One seat board a year is needed for a light cart that carries a contest passenger indoors, at walking pace.

Datum: the cart's centre line, and the centre of its front cross beam.
- Two level cross beams, 25 mm wide, support the board at 470 and 710 mm. The front one ends 305 mm left of the centre line; the rear one runs on past the board.
- Each beam has vertical holes for M4 bolts, 70 and 290 mm left of the centre line.
- A drawbar guide stands up to 28 mm left of the centre line at the front beam, and must stay clear.
- Passenger: 700 N, seated, who may shift about.
- The passenger needs a firm hold for one hand, without any part standing up from the board.
- No sharp corners against legs or clothes.
- Low weight matters, since the cart is carried by hand.

The board bridges 215 mm of clear space between two beams, a short span that thin birch plywood can manage. At 6 mm, a spread 700 N gives 18.8 N m and about 12 MPa across the middle, counting only the 266 mm inside the handhold, which rest on both beams. If all of it rests on the mid-line, the stress doubles to 24 MPa, still under half of what such plywood usually breaks at. The face grain must run from beam to beam.

The board is 310 mm wide, starting 35 mm from the centre line, which leaves 7 mm to the drawbar guide. It is 272.5 mm deep: it overhangs the front beam's centre by 20 mm and ends flush with the rear beam. Its outer front corner hangs 40 mm past the end of the front beam. Half the passenger, 350 N, in the middle of that overhang gives 7 N m on some 90 mm of board, or 13 MPa across the face grain, under half of what birch plywood usually breaks at that way.

The handhold is a slot of 104 x 24 mm near the outer edge, with 20 mm of wood outside it to grip. Its length points from beam to beam, so slot and grip together take only 44 mm from the loaded width.

A router cuts the outline, with 10 mm corners, and the slot. Square edges would press into thighs and fingers, so they are rounded to 2 mm on both faces, in the slot too. Four 4.5 mm holes are drilled for the bolts; their edges stay square, to leave the wood whole where the bolts clamp it.

CAD program (build123d, mm):

```python
"""Seat. The rider holds on by its slot."""

from math import atan2, degrees, dist
from build123d import *

TUBE = 20
LARGE = 25
CLEAR = {3: 3.4, 4: 4.5, 5: 5.5, 6: 6.6, 8: 9, 10: 11}
GUIDE_Y = (190, 470)
ARCH_GAP = 710
RUNNERS = ((505, LARGE), (290, TUBE), (70, TUBE))  # x and size of the long bars under the floor
BEARER_X = RUNNERS[2][0]
SEAT_X = (35, 345)
SEAT_T = 6
SEAT_LIP = 20
SEAT_EDGE = 2  # rounding, for thighs and fingers


def bearing_of(origin, point):
    return degrees(atan2(point[1] - origin[1], point[0] - origin[0]))


def outline(points, radius=0, mode=Mode.ADD):
    """A polygon with rounded corners, in the open sketch."""
    clockwise = sum(a[0] * b[1] - a[1] * b[0] for a, b in zip(points, [*points[1:], points[0]])) < 0
    with BuildSketch(mode=Mode.PRIVATE) as shape:
        Polygon(*(points[::-1] if clockwise else points), align=None)
        if radius:
            fillet(shape.vertices(), radius)
    add(shape.sketch, mode=mode)


def box_outline(u0, u1, v0, v1):
    return [(u0, v0), (u1, v0), (u1, v1), (u0, v1)]


def holes(points, d):
    with Locations(*points):
        Circle(d / 2, mode=Mode.SUBTRACT)


def bar(a, b, width, mode=Mode.ADD):
    """A strip with round ends about a and b."""
    with Locations(Location(((a[0] + b[0]) / 2, (a[1] + b[1]) / 2), bearing_of(a, b))):
        SlotCenterToCenter(dist(a, b), width, mode=mode)


CART_ENDS = (-LARGE / 2, ARCH_GAP + LARGE / 2)
SEAT_BOLTS = (BEARER_X, RUNNERS[1][0])


def deck_board(sides, front, rear, bolts):
    """The outline and the bolt holes of seat or footboard, in the open sketch."""
    outline(box_outline(*sides, front, rear), 10)
    holes([(x, y) for x in SEAT_BOLTS for y in bolts], CLEAR[4])


middle, grip = (GUIDE_Y[1] + ARCH_GAP) / 2, SEAT_X[1] - 32
with BuildPart() as seat:
    with BuildSketch():
        deck_board(SEAT_X, GUIDE_Y[1] - SEAT_LIP, CART_ENDS[1], (GUIDE_Y[1], ARCH_GAP))
        bar((grip, middle - 40), (grip, middle + 40), 24, Mode.SUBTRACT)
    extrude(amount=SEAT_T)
    levels = seat.edges().group_by(Axis.Z)
    fillet([edge for edge in levels[0] + levels[-1] if len(edge.vertices()) > 1], SEAT_EDGE)  # a bolt hole's edge is a full circle, with one vertex, and stays square

result = seat.part
```
